- Splits a welding gun's cooling water into three circuits and collects it again.
- Datum: top of the transformer below, midway between two side plates.
- Plates: inner faces 62.5 mm to each side, upper edges at height 21. Each has two 6.6 mm holes at height 11, 34 mm apart along the gun.
- Rear: supply and return mains, G3/8 fittings.
- Front: one supply and one return for the transformer, G1/4 fittings; two supplies and two returns for the electrodes, G1/8 fittings.
- Supply on the right, return on the left.
- Room: 70 mm high and 60 mm along the gun.
- Water at 6 bar, tested at 10 bar. The same water runs through copper parts.
- 300 a year, with no casting tools.

Eight ports and two separate channels fit in one block of 6061-T6, 125 × 48 × 55 mm, milled and cross-drilled. The block fills the gap between the plates, and two M6 threads in each end hold it there.

From each end an 11.8 mm gallery is drilled 52 mm deep. The two stop short of each other and leave about 17 mm of solid metal between supply and return. Their mouths lie above the plates' edges, so the G1/4 plugs stay within reach.

The four electrode ports run from the front into the galleries. The transformer takes the most direct way: its ports meet the mains almost head-on in the middle of the block. All ports are drilled square to a face, so there are no slanted set-ups.

Copper in the same water can attack bare aluminium. The block is left uncoated, so how its bores last in the plant's water is to be tested.

The model, in build123d:

```python
"""Manifold, counted from the middle of its top face, which lies 57 mm above the top of the transformer. The front looks along -y."""

from math import radians, tan
from build123d import *

SIDES = (-1, 1)
DRILL_POINT = 140
G18, G14, G38 = 9.73, 13.16, 16.66
THREADS = {4: (0.7, 3.3), 5: (0.8, 4.2), 6: (1, 5), 8: (1.25, 6.8), 10: (1.5, 8.5), 12: (1.75, 10.2), 14: (1.5, 12.5), 16: (2, 14), 24: (1.5, 22.5),
           G18: (0.907, 8.8), G14: (1.337, 11.8), G38: (1.337, 15.25)}
PLATE_GAP = 125
INNER = PLATE_GAP / 2
MANIFOLD_L = 48
MANIFOLD_H = 55
GALLERY_Z, GALLERY_L, BRANCH_XS, BRANCH_Z, MAIN_X, MAIN_Z, COOLER_Z = -17, 52, (-45, -16, 16, 45), -11, 28, -25, -31
MANIFOLD_SCREWS, MANIFOLD_SPARES = [(-17, -46), (17, -46)], [(-18, -6), (18, -6)]
FITTINGS = {G18: (5.5, 14, 11.5, 22, 8), G14: (8, 17, 14, 26, 10), G38: (9, 22, 16, 32, 14)}
X = Vector(1, 0, 0)
Y = Vector(0, 1, 0)
HANGING = (Align.CENTER, Align.CENTER, Align.MAX)


def facing(point, out, toward=None):
    """A place at point whose z looks along out."""
    return Plane(point, x_dir=toward, z_dir=out).location


def point_depth(d):
    return d / 2 / tan(radians(DRILL_POINT / 2))


def spun(profile):
    return Solid.revolve(Face(Wire.make_polygon([(r, 0, z) for r, z in profile])), 360, Axis.Z)


class Drilled(BasePartObject):
    """A blind hole that ends in the drill's point."""

    def __init__(self, d, depth):
        super().__init__(spun([(0, 0), (d / 2, 0), (d / 2, -depth), (0, -depth - point_depth(d))]), mode=Mode.SUBTRACT)


class Tapped(BasePartObject):
    """A blind thread; its tap drill goes two pitches deeper."""

    def __init__(self, d, depth):
        pitch, core = THREADS[d]
        end = depth + 2 * pitch
        super().__init__(spun([(0, 0), (d / 2, 0), (d / 2, -depth), (core / 2, -depth), (core / 2, -end), (0, -end - point_depth(core))]), mode=Mode.SUBTRACT)


class Bored(BasePartObject):
    """A flat-bottomed hole, with a lead-in if it is a seat."""

    def __init__(self, d, depth, lead_in=0):
        mouth = [(d / 2 + lead_in, 0), (d / 2, -lead_in)] if lead_in else [(d / 2, 0)]
        super().__init__(spun([(0, 0), *mouth, (d / 2, -depth), (0, -depth)]), mode=Mode.SUBTRACT)


with BuildPart() as manifold:
    Box(PLATE_GAP, MANIFOLD_L, MANIFOLD_H, align=HANGING)
    with Locations(*[facing((s * INNER, 0, GALLERY_Z), s * X) for s in SIDES]):
        Bored(G14, 10)
        Drilled(THREADS[G14][1], GALLERY_L)
    for thread, way, places in ((G18, -1, [(x, BRANCH_Z) for x in BRANCH_XS]), (G14, -1, [(s * MAIN_X, COOLER_Z) for s in SIDES]),
                                (G38, 1, [(s * MAIN_X, MAIN_Z) for s in SIDES])):
        with Locations(*[facing((x, way * MANIFOLD_L / 2, z), way * Y) for x, z in places]):
            Bored(thread, FITTINGS[thread][0] + 2.5)
            Drilled(THREADS[thread][1], MANIFOLD_L / 2 + 1)
    for thread, depth, places in ((6, 15, MANIFOLD_SCREWS), (4, 6, MANIFOLD_SPARES)):
        with Locations(*[facing((s * INNER, y, z), s * X) for s in SIDES for y, z in places]):
            Tapped(thread, depth)

result = manifold.part
```
